We need the soft outer body of a small ducted drone rotor. It takes 1 m falls and may weigh 2 g.

Datum: rotor axis and middle plane, X toward the hub.
- Outside: a hexagon with flats 38.75 mm from the axis. At the +X flat only the connector plate, which closes the frame's 28 mm wide block, may touch the hub.
- Inside: a plastic liner, 65.6 mm outside, drafted 0.6° and wider to the front.
- Front and rear faces: flush with the frame, from Z = ±14 at the hub to ±7.5 opposite.
- The liner's front flange, 69.5 mm across, is 1 mm thick, but deepens from Y = ±27 to 3.1 mm at the block. Its rear lip is 1.6 mm high and 1 mm thick.
- Two fins, 0.8 mm thick, 9 mm high and centred on the middle plane, reach 1.7 mm toward +X from the liner, with their inner faces at Y = ±17.3.

It goes on from the rear. The tool has no slides. 50,000 a year.

Softness at under 2 g points to bead foam: expanded polypropylene at 45 g/L, fused by steam. Roughly 1,600 mm² x 20 mm is 32 cm³, or 1.4 g, so the ring can stay solid.

The block interrupts the hexagon, so the ring is an open C that can be spread and pushed over the rear lip. Its gap is 28.6 mm at the front, and draft closes it to about 28.0 mm at the rear, where it just meets the block.

With no slides, every recess must open along Z. The rebate for the flange, with its deeper ends, opens to the front and the one for the lip to the rear, each with 0.1 mm of radial play. The fins' slots open to the front, under the flange. The outside drafts 1° each way from the middle plane.

Beside the block the foam stands back 0.3 mm, which keeps it off the hub. Corners are rounded to 2.5 mm and face edges to 0.5 mm.

The part in build123d (millimetres):

```python
"""Foam ring."""

import math
from functools import cache
from build123d import *

FLATS = 77.5
CORNER_R = 2.5
DEPTH_ROOT = 28
DEPTH_TIP = 15
FOAM_EDGE_R = 0.5
FOAM_DRAFT = 1  # each way from the middle plane
FOAM_END_R = 2
FOAM_PLAY = 0.1
FOAM_GAP = 28.6  # between the ends of the open ring
FOAM_RELIEF = 0.3  # the foam stands back on the connector flat, so that only the plate meets the host
APOTHEM = FLATS / 2
HALF_DEPTH = (DEPTH_ROOT + DEPTH_TIP) / 4
SLOPE = (DEPTH_ROOT - DEPTH_TIP) / 2 / FLATS
FRONT, REAR = 1, -1
REACH = 60  # of trimming bodies, clear of the whole module
BORE = 64  # inside the liner
BORE_DRAFT = 0.6
WALL = 0.8
FLANGE_D = 69.5
FLANGE_T = 1
LIP_H = 1.6  # rear lip: the foam snaps behind it, and it stiffens the rim
LIP_T = 1
HAUNCH = (3.2, 30)  # the flange deepens toward the block: depth there, and how far to each side it runs out
FIN = (1.7, 9)  # two fins hook the foam's ends: reach and height
FIN_SET_BACK = 3  # from the foam's end
FIN_Y = FOAM_GAP / 2 + FIN_SET_BACK
SLIDE_DRAFT = 9  # of the faces between flange and lip; more than the wedge's slope
LINER_R = BORE / 2 + WALL
BLOCK_W = 28
PLATE_T = 3.8
SEAM_X = APOTHEM - PLATE_T
LEAD_IN = 0.3
CUP_DRAFT = 0.5
FROM_TOP = (Align.CENTER, Align.CENTER, Align.MAX)


def tan(degrees):
    return math.tan(math.radians(degrees))


def face_plane(side):
    """The ring's front or rear face, its normal pointing out."""
    return Plane((0, 0, side * HALF_DEPTH), x_dir=(1, 0, side * SLOPE), z_dir=(-SLOPE, 0, side))


def turned(points, place=Plane.XY):
    """A body of revolution from its (radius, height) corners."""
    with BuildPart() as body:
        with BuildSketch(Plane.XZ):
            Polygon(*points, align=None)
        revolve()
    return body.part.moved(place.location)


def wedge(inset=0):
    """All that lies between the ring's two faces."""
    with BuildPart() as body:
        Box(2 * REACH, 2 * REACH, 2 * REACH)
        for side in (FRONT, REAR):
            split(bisect_by=face_plane(side).offset(-inset), keep=Keep.BOTTOM)
    return body.part


def beyond(side, depth):
    """All outward of a shallow cone that lies so deep under a face at the liner."""
    height = lambda radius: (radius - LINER_R) * tan(SLIDE_DRAFT) - depth
    return turned([(0, height(BORE / 4)), (BORE / 4, height(BORE / 4)), (1.5 * REACH, height(1.5 * REACH)), (1.5 * REACH, REACH), (0, REACH)], face_plane(side))


def keyhole(radius, width, length):
    """The outline of the liner with its connector block."""
    with BuildSketch() as outline:
        Circle(radius)
        Rectangle(length, width, align=(Align.MIN, Align.CENTER))
        fillet([v for v in outline.vertices() if 0 < v.X < radius - 1], FOAM_END_R)
    return outline.sketch


def rim(side, radius, depth, width, length):
    """The flange, or a rebate for it in the foam."""
    with BuildPart() as body:
        extrude(keyhole(radius, width, length), amount=side * DEPTH_ROOT)
        add(beyond(side, depth), mode=Mode.INTERSECT)
    return body.part


def haunch(radius=FLANGE_D / 2, width=BLOCK_W, length=SEAM_X):
    """The flange's deep part beside the block, where a knock on the ring bends it most, or a rebate for it in the foam."""
    depth, run = HAUNCH
    with BuildPart() as body:
        with BuildSketch(Plane(face_plane(FRONT).location * Plane.YZ.location)):
            half = [(run + 1, 1), (run, -FLANGE_T / 2), (BLOCK_W / 2 - WALL, -depth)]
            Polygon(*half, *[(-y, z) for y, z in reversed(half)], align=None)
        extrude(amount=REACH)
        extrude(keyhole(radius, width, length), amount=DEPTH_ROOT, mode=Mode.INTERSECT)
    return body.part


def liner_room():
    """The foam's bore, and the gap between its ends."""
    top = DEPTH_ROOT / 2 + 1
    with BuildPart() as body:
        extrude(Plane.XY.offset(top) * keyhole(LINER_R + top * tan(BORE_DRAFT), FOAM_GAP, REACH), amount=-2 * top, taper=BORE_DRAFT)
    return body.part


def lip_rebate():
    with BuildPart() as body:
        Cylinder(LINER_R + LIP_H + FOAM_PLAY, DEPTH_ROOT, align=FROM_TOP)
        add(beyond(REAR, LIP_T), mode=Mode.INTERSECT)
    return body.part


def fin_slots():
    """They open toward the front, under the flange."""
    tip = math.sqrt(LINER_R**2 - FIN_Y**2) + FIN[0]
    with BuildPart() as body:
        with BuildSketch(Plane.XY.offset(-FIN[1] / 2 - LEAD_IN)):
            with Locations(*[(tip, side * (FIN_Y - FOAM_PLAY / 2 + (WALL + LEAD_IN) / 2)) for side in (1, -1)]):
                Rectangle(3 * FIN[0], WALL + LEAD_IN, align=(Align.MAX, Align.CENTER))
        extrude(amount=DEPTH_ROOT, taper=-CUP_DRAFT)
        Cylinder(FLANGE_D / 2, REACH, mode=Mode.INTERSECT)
    return body.part


@cache
def make_foam_ring():
    """Solid bead foam, right up to the liner."""
    with BuildPart() as ring:
        with BuildSketch():
            RegularPolygon(APOTHEM, 6, major_radius=False, rotation=30)
            split(bisect_by=Plane.YZ.offset(APOTHEM - FOAM_RELIEF), keep=Keep.BOTTOM)
            fillet(vertices(), CORNER_R)
        extrude(amount=DEPTH_ROOT / 2 + 1, both=True, taper=FOAM_DRAFT)
        add(wedge(), mode=Mode.INTERSECT)
        fillet([e for face in ring.faces() if abs(face.normal_at().Z) > 0.9 for e in face.edges()], FOAM_EDGE_R)
        add(liner_room(), mode=Mode.SUBTRACT)
        # Rebates for the flange, its haunch, the lip and the fins
        add(rim(FRONT, FLANGE_D / 2 + FOAM_PLAY, FLANGE_T, FOAM_GAP, REACH), mode=Mode.SUBTRACT)
        add(haunch(FLANGE_D / 2 + FOAM_PLAY, FOAM_GAP, REACH), mode=Mode.SUBTRACT)
        add(lip_rebate(), mode=Mode.SUBTRACT)
        add(fin_slots(), mode=Mode.SUBTRACT)
    return ring.part


result = make_foam_ring()
```
